The stator core guides the field of a three-phase, four-pole, 0.55 kW motor at 50 Hz. It holds the winding and passes the motor's torque to the frame.

Requirements:
- Rotor: 74.4 mm across and 75 mm long, with an air gap of 0.25 to 0.4 mm all round.
- Peak field in the gap 0.7 T; no more than about 1.6 T in the steel.
- 24 slots. Each takes 33 mm² of copper, put in wire by wire from the bore, so copper may fill less than half of the slot.
- Frame: aluminium, bored 120.00 mm, reaching 80 °C. The core must stay tight in it without screws or keys. One end rests on a shoulder that begins at 117.4 mm diameter.
- 6,000 motors a year, one core each.

A field that alternates at 50 Hz would heat solid steel, so the core is a stack of 150 stamped sheets of M400-50A, each 0.5 mm thick and interlocked. It is 75 mm long like the rotor, and the 75.0 mm bore leaves a gap of 0.3 mm.

The slots widen outwards, so the teeth between them stay about 4.8 mm wide. At the bore the tooth pitch is 9.8 mm, which puts 0.7 x 9.8 / 4.8 = 1.4 T in the teeth. Behind the slots 8.5 mm of steel is left, which sees 0.7 x 37.5 / 2 / 8.5 = 1.5 T. Each slot has 85 mm², so 33 mm² of copper fills 0.39 of it. The wires go in through a mouth 2.4 mm wide.

The outside is ground to 120.10 mm and the core is shrunk in. At 80 °C the frame outgrows it by 0.07 mm, so 0.03 mm of grip is left.

The part in CadQuery (millimetres):

```python
"""Stator core."""

import cadquery as cq

FRAME_BORE = 60
CORE_L = 75
STATOR_BORE = 37.5
SLOTS = 24
STATOR_R = FRAME_BORE + 0.05
STATOR_SLOT = [(39, -2.7), (50, -4.1), (51.5, -2.5), (51.5, 2.5), (50, 4.1), (39, 2.7)]
stock = 0

core = cq.Workplane("XY").circle(STATOR_R + stock).circle(STATOR_BORE).extrude(CORE_L)

slot = cq.Workplane("XY").polyline(STATOR_SLOT).close().extrude(CORE_L)
for i in range(SLOTS):
    core = core.cut(slot.rotate((0, 0, 0), (0, 0, 1), i * 360 / SLOTS))

openings = (
    cq.Workplane("XY")
    .polarArray(STATOR_BORE, 0, 360, SLOTS)
    .rect(4, 2.4)
    .extrude(CORE_L)
)
core = core.cut(openings)

result = core
```
